A child-built robot grips a light ball between two hands. Each hand has a base plate that carries two fingers; this request is for the base plate.

Coordinates: x runs along the hand from the bend of the bracket behind it, y sideways from the centreline.

1. The bracket offers a flat face, 30 × 24 mm, with M4 holes at x = 10 and 26, y = ±8.
2. Two upright finger plates, 3 mm thick, are centred at y = ±18.5. Each has a slot 3 mm high, open at its rear from x = −2 to 23, and slides on from the front after this plate is screwed down.
3. One elastic band, 1.2 mm thick, holds both fingers. It crosses them at x = 7 and 19.5 and passes beneath this plate.
4. Grip force is about 3 N per hand.
5. Pupils take it apart often, without tools for the fingers.

Make 40,000 a year.

A half-lap joint suits fingers that slide on from the front: each finger's slot covers the plate up to x = 23, and the plate is slotted from there to its front edge at 43. The plate is therefore 3 mm thick, to fill the finger's slot, and flat, which allows a simple two-plate mould. ABS is tough enough for repeated fitting.

Each slot is 2.94 mm wide for a 3 mm finger, a light push fit, and flares at its mouth for an easy start. The prongs beside it taper to about 1 mm at their tips. They are the delicate spot. The finger between them keeps them from being pressed together, but they alone hold it sideways: 20 N across its tip, 22 mm from the slot's end, puts 20 × 22 / (3 × 5² / 6) = 35 MPa on the root of the outer prong, close to the yield of ABS at about 40 MPa. From a sharp inner corner a crack would start, so each corner of the slot's end has a relief of 0.5 mm radius. It is let into that end, so that the prong keeps its width and the square finger still stops at x = 23, on the 0.94 mm of flat between the two reliefs. Even rounded so, the corner bears nearly twice the stress of the plain sum: about 10 MPa if the grip's whole 3 N came sideways on one tip, but it begins to yield at a knock of about 12 N.

Wings reach out to y = ±25, beyond the fingers, so the band can pull down on both sides. Notches 1.4 mm wide and 0.8 mm deep at x = 7 and 19.5 stop it from creeping.

Four 4.2 mm holes match the bracket. A small tapered window lies between the rear two.

The part in CadQuery (millimetres):

```python
"""Palm."""

import cadquery as cq

SIDES = (1, -1)
GRID = 8
STRIP = 3 * GRID
HOLE = 4.2
PAIR = (-GRID, GRID)
BENT_LEG = 30
BENT_HOLES = (10, 18, 26)
SHEET = 3  # thickness of this plate and of the fingers
PALM_HALF, PALM_REAR, PALM_WING, PALM_TIP = 17, -2, 25, 43
LAP_AT, BAND_XS = 23, (7, 19.5)  # where the slots of palm and finger meet, and where the elastic band crosses them
TAB_GRIP, NOTCH_W, NOTCH_DEPTH = 0.06, 1.4, 0.8
SLOT_RELIEF_R = 0.5  # in the inner corners of the palm's slots, at the root of the prongs
PALM_WINDOW = [(4, -4), (11.5, -2), (11.5, 2), (4, 4)]
PALM_HOLES = [(a, y) for a in BENT_HOLES[::2] for y in PAIR]


def band_notches():
    """The notches in the edges in which the hand's elastic band lies."""
    return (
        cq.Workplane("XY")
        .pushPoints([(x, s * PALM_WING) for s in SIDES for x in BAND_XS])
        .rect(NOTCH_W, 2 * NOTCH_DEPTH)
        .extrude(SHEET)
    )


def make_palm():
    """On each side a wing and a prong; a finger slides into the slot between them."""
    inner, outer = PALM_HALF + TAB_GRIP / 2, PALM_HALF + SHEET - TAB_GRIP / 2
    half = [(PALM_REAR + 3, 4), (PALM_REAR, 6), (PALM_REAR, outer), (BAND_XS[0] - 2, PALM_WING), (BENT_LEG - 2, PALM_WING),
            (PALM_TIP, outer + 1.3), (PALM_TIP, inner - 1.3), (BENT_LEG, STRIP / 2 + 1)]
    plate = (
        cq.Workplane("XY")
        .polyline([(x, -y) for x, y in half] + half[::-1]).close()
        .polyline(PALM_WINDOW).close()
        .pushPoints(PALM_HOLES).circle(HOLE / 2)
        .extrude(SHEET)
    )
    r = SLOT_RELIEF_R
    slot = (
        cq.Workplane("XY")
        .moveTo(LAP_AT, inner)
        .lineTo(PALM_TIP - 2, inner)
        .lineTo(PALM_TIP, inner - 0.3)
        .lineTo(PALM_TIP, outer + 0.3)
        .lineTo(PALM_TIP - 2, outer)
        .lineTo(LAP_AT, outer)
        .threePointArc((LAP_AT - r, outer - r), (LAP_AT, outer - 2 * r))
        .lineTo(LAP_AT, inner + 2 * r)  # the finger stops on this flat
        .threePointArc((LAP_AT - r, inner + r), (LAP_AT, inner))
        .close()
        .extrude(SHEET)
    )
    return plate.cut(slot).cut(slot.mirror("XZ")).cut(band_notches())


result = make_palm()
```
